- Bottom of a wheeled robot's welded frame: ties its upright plates together and carries light electrical units, brackets and posts.
- Datum: middle of the drive axle, x forward. Underside 25 mm above the floor; nothing bulky may hang below.
- Outline: 17 mm inside a 950 x 650 mm body with 670 mm end radii and 110 mm corners.
- Upright plates, 8 mm thick: along x at y ±248 to ±256; across at x 254 to 262; short lugs at x -119.5, y ±221 to ±229.
- Drive wheels: 200 mm diameter, axle 100 mm up, inner faces at y ±261; they come off sideways.
- Casters at x ±340, y ±140 sweep 126 mm circles.
- Four 20 mm columns at x ±160, y ±125 come down to 28 mm above the floor. When the rear casters drop into a dip, the columns tilt by up to 1.1 degrees and the rear two reach 8 mm lower.
- A reader at the centre, 36 mm up, sees a 120 mm circle of floor.
- Fixings: 22 M4 threads for electrical units and cable holders, 4 M5 threads for brackets; self-clinching studs, flush underneath, for 8 lamp spacers (M4), 4 posts (M5) and a bridge across the rear (4 x M6).
- Dry indoor use; hands and cables touch the edges.
- 1,000 a year.

The plate is flat and full of openings, so it is laser-cut from 4 mm S235, which welds well. The upright plates carry the payload. Four millimetres gives an M4 thread 5.7 turns, so the units need no nuts in the 25 mm below.

Each opening follows its neighbour. The wheel notches start at y ±256, 5 mm from the tyre. The caster openings are 134 mm across, 4 mm clear of the sweep all round. The column holes are 26 mm, since the columns dip 1 mm into the plate on a level floor, and the rear two come out up to 5 mm below it when the rear casters drop into a dip; their tilt takes about 0.5 of the 3 mm all round. The central opening is 165 mm, wider than the reader's view.

Slots of 30.2 x 8.2 mm take 30 x 8 mm tabs on the upright plates, so the parts place themselves before welding. A 20 mm hole on the centre line behind the axle lets a sounder be heard. Outline and openings have their edges broken by 0.4 mm for hands and leads, the slots only on the underside.

The part in build123d (millimetres):

```python
"""Floor plate. Its underside is at z = 0, 25 mm above the floor; x and y start at the middle of the drive axle."""

import functools
import math
from build123d import *

def circle_of(radius, count, first=0, about=(0, 0)):
    """Evenly spaced points on a bolt circle."""
    turns = [math.radians(first + 360 * k / count) for k in range(count)]
    return [(about[0] + radius * math.cos(t), about[1] + radius * math.sin(t)) for t in turns]


def corners(x, y, about=(0, 0)):
    """Four points at +-x, +-y."""
    return [(about[0] + sx * x, about[1] + sy * y) for sx in (1, -1) for sy in (1, -1)]


def beyond_ends(size, reach, about=(0, 0)):
    """Two points on a rectangle's long axis, so far beyond its ends."""
    x, y = (size[0] / 2 + reach, 0) if size[0] > size[1] else (0, size[1] / 2 + reach)
    return [(about[0] + s * x, about[1] + s * y) for s in (-1, 1)]


LENGTH, WIDTH, END_R, CORNER_R = 950, 650, 670, 110
BAND_T = 14
EDGE_BREAK = 0.4
LAMP_SCREW_R = 81
LAMP_SCREW_ANGLE = 22
LAMP_MID_ANGLE = 56
POST_X = 215
POST_Y = 272
FLOOR_T = 4
RAIL_T = 3
WEB_T = 8
TAB = 30
TAB_PLAY = 0.2
WEB_Y = 248
WEB_TABS, BEAM_TABS = (-300, -160, 160, 300), (-40, 40)
LANE_Y = 191
FLOOR_OPENING, CASTER_OPENING, WHEEL_NOTCH = 165, 134, (112, WEB_Y + WEB_T)  # the notch ends at the side web, 5 from the wheel
CASTER_X = 340
CASTER_Y = 140
PIVOT_X = 234
PIVOT_REACH = 20
BEAM_X = PIVOT_X + PIVOT_REACH
HINGE_X = -115
FORK_GAP = 19
LUG_Y = WEB_Y - FORK_GAP
LUG_X = (HINGE_X - 34, HINGE_X + 25)
BRIDGE_X = (-330, -250)
BRIDGE_STUDS = corners(26, 279, (sum(BRIDGE_X) / 2, 0))
BRACKET_FEET = [(399, -80), (399, 80)]
COLUMN_HOLE = 26
DUCT_X = -20
DUCT_HOLES = [(-110, 0), (110, 0)]
CROSSING_X = 194  # where leads cross the floor plate
FLOOR_SADDLES = [(CROSSING_X, -70), (CROSSING_X, 70)]
SOUNDER_AT, SOUNDER_EARS = (-200, 0), 27
GUIDES = corners(160, 125)
SADDLE = (22, 8, 18)
TRAY_UNITS = {  # middle on the tray; length, width, height
    "Right drive": ((0, -210), (112, 50, 44)), "Left drive": ((0, 210), (112, 50, 44)), "Computer": ((0, -13), (112, 88, 26)),
    "Safety controller": ((0, 56), (112, 42, 22)), "Converter": ((0, -81), (96, 38, 22))}
FLOOR_UNITS = {  # middle on the floor plate; length, width, height
    "Contactor": ((282, -283), (56, 42, 50)), "Fuse box": ((160, -283), (66, 42, 80)), "Charge contactor": ((230, 0), (40, 44, 40)),
    "Reserve battery": ((282, 283), (72, 42, 56)), "Brake resistor": ((-159, 281), (66, 40, 24))}
UNITS, EAR = {**TRAY_UNITS, **FLOOR_UNITS}, 6
RESISTORS = [(UNITS["Brake resistor"][0][0], s * UNITS["Brake resistor"][0][1]) for s in (1, -1)]
UNIT_SCREWS, FLOOR_UNIT_SCREWS = [[p for middle, size in units for p in beyond_ends(size, EAR, middle)]
                                  for units in (TRAY_UNITS.values(), [*FLOOR_UNITS.values(), (RESISTORS[1], UNITS["Brake resistor"][1])])]
FRONT = (1, 0, 0)
HANGING = (Align.CENTER, Align.CENTER, Align.MAX)


def level(z, way=1):
    """A level plane at height z that looks up or down, with x as the piece has it."""
    return Plane(origin=(0, 0, z), x_dir=FRONT, z_dir=(0, 0, way))


def spots(face, points):
    """Places on a level plane at the piece's own x, y; on any other plane at that plane's x, y."""
    flip = -1 if face.z_dir.Z < -0.5 else 1
    return [face.location * Pos(x, flip * y) for x, y in points]


def holes(face, points, d, depth, sink=0.0):
    """Holes into a face, with a 90 degree countersink or lead-in of diameter sink."""
    with Locations(*spots(face, points)):
        Cylinder(d / 2, depth, align=HANGING, mode=Mode.SUBTRACT)
        if sink:
            Cone(d / 2, sink / 2, (sink - d) / 2, align=HANGING, mode=Mode.SUBTRACT)


def corner_centre(length=LENGTH, width=WIDTH, end_r=END_R, corner_r=CORNER_R):
    y = width / 2 - corner_r
    return length / 2 - end_r + math.sqrt((end_r - corner_r) ** 2 - y * y), y


def plan(inset, z=0, length=LENGTH, width=WIDTH, end_r=END_R, corner_r=CORNER_R):
    """The robot's outline from above, drawn in by inset: straight sides, round corners, bowed ends."""
    (cx, cy), r = corner_centre(length, width, end_r, corner_r), corner_r - inset
    sine = cy / (end_r - corner_r)
    tx, ty = cx + r * math.sqrt(1 - sine * sine), cy + r * sine
    with BuildSketch(level(z)) as outline:
        with BuildLine():
            for s in (1, -1):
                Line((-s * cx, -s * (cy + r)), (s * cx, -s * (cy + r)))
                RadiusArc((s * cx, -s * (cy + r)), (s * tx, -s * ty), -r)
                RadiusArc((s * tx, -s * ty), (s * tx, s * ty), inset - end_r)
                RadiusArc((s * tx, s * ty), (s * cx, s * (cy + r)), -r)
        make_face()
    return outline.sketch


CORNER = corner_centre()
LAMP_SPACERS = [(sx * x, sy * y) for sx, sy in corners(1, 1) for s in (-1, 1) for x, y in circle_of(LAMP_SCREW_R, 1, LAMP_MID_ANGLE + s * LAMP_SCREW_ANGLE, CORNER)]
POSTS = corners(POST_X, POST_Y)
FOOT_SCREWS = [(s * x, y) for s in (1, -1) for x, y in BRACKET_FEET]
SOUNDER_SCREWS = [(SOUNDER_AT[0] + s * SOUNDER_EARS, SOUNDER_AT[1]) for s in (-1, 1)]
LUG_TAB_X = sum(LUG_X) / 2
DUCT_SCREWS = [(DUCT_X + x, s * LANE_Y) for s in (1, -1) for x, _ in DUCT_HOLES]
FLOOR_SCREWS = DUCT_SCREWS + SOUNDER_SCREWS + FLOOR_UNIT_SCREWS + [(x + s * SADDLE[2], y) for x, y in FLOOR_SADDLES for s in (-1, 1)]


@functools.cache
def make_floor_plate():
    reach, inner = WHEEL_NOTCH
    with BuildPart() as floor:
        with BuildSketch():
            add(plan(BAND_T + RAIL_T))
            with Locations((0, inner + WIDTH / 4), (0, -inner - WIDTH / 4)):
                RectangleRounded(2 * reach, WIDTH / 2, 12, mode=Mode.SUBTRACT)
            Circle(FLOOR_OPENING / 2, mode=Mode.SUBTRACT)
            with Locations(*corners(CASTER_X, CASTER_Y)):
                Circle(CASTER_OPENING / 2, mode=Mode.SUBTRACT)
            with Locations(*GUIDES):  # room for the columns when the lift is down
                Circle(COLUMN_HOLE / 2, mode=Mode.SUBTRACT)
            with Locations(SOUNDER_AT):
                Circle(10, mode=Mode.SUBTRACT)
        extrude(amount=FLOOR_T)
        chamfer(floor.faces().filter_by(Plane.XY).edges(), EDGE_BREAK)
        with BuildSketch():  # slots for the tabs
            with Locations(*[(x, s * y) for s in (-1, 1) for x, y in [*[(x, WEB_Y + WEB_T / 2) for x in WEB_TABS], (LUG_TAB_X, LUG_Y - WEB_T / 2)]]):
                Rectangle(TAB + TAB_PLAY, WEB_T + TAB_PLAY)
            with Locations(*[(BEAM_X + WEB_T / 2, y) for y in BEAM_TABS]):
                Rectangle(WEB_T + TAB_PLAY, TAB + TAB_PLAY)
        extrude(amount=FLOOR_T, mode=Mode.SUBTRACT)
        slots = [w for w in floor.faces().sort_by(Axis.Z)[0].inner_wires() if w.edges().filter_by(GeomType.LINE)]
        chamfer([e for slot in slots for e in slot.edges()], EDGE_BREAK)
        for m, points in ((4, FLOOR_SCREWS + LAMP_SPACERS), (5, FOOT_SCREWS + POSTS), (6, BRIDGE_STUDS)):
            holes(level(FLOOR_T), points, m, FLOOR_T)
    return floor.part


result = make_floor_plate()
```
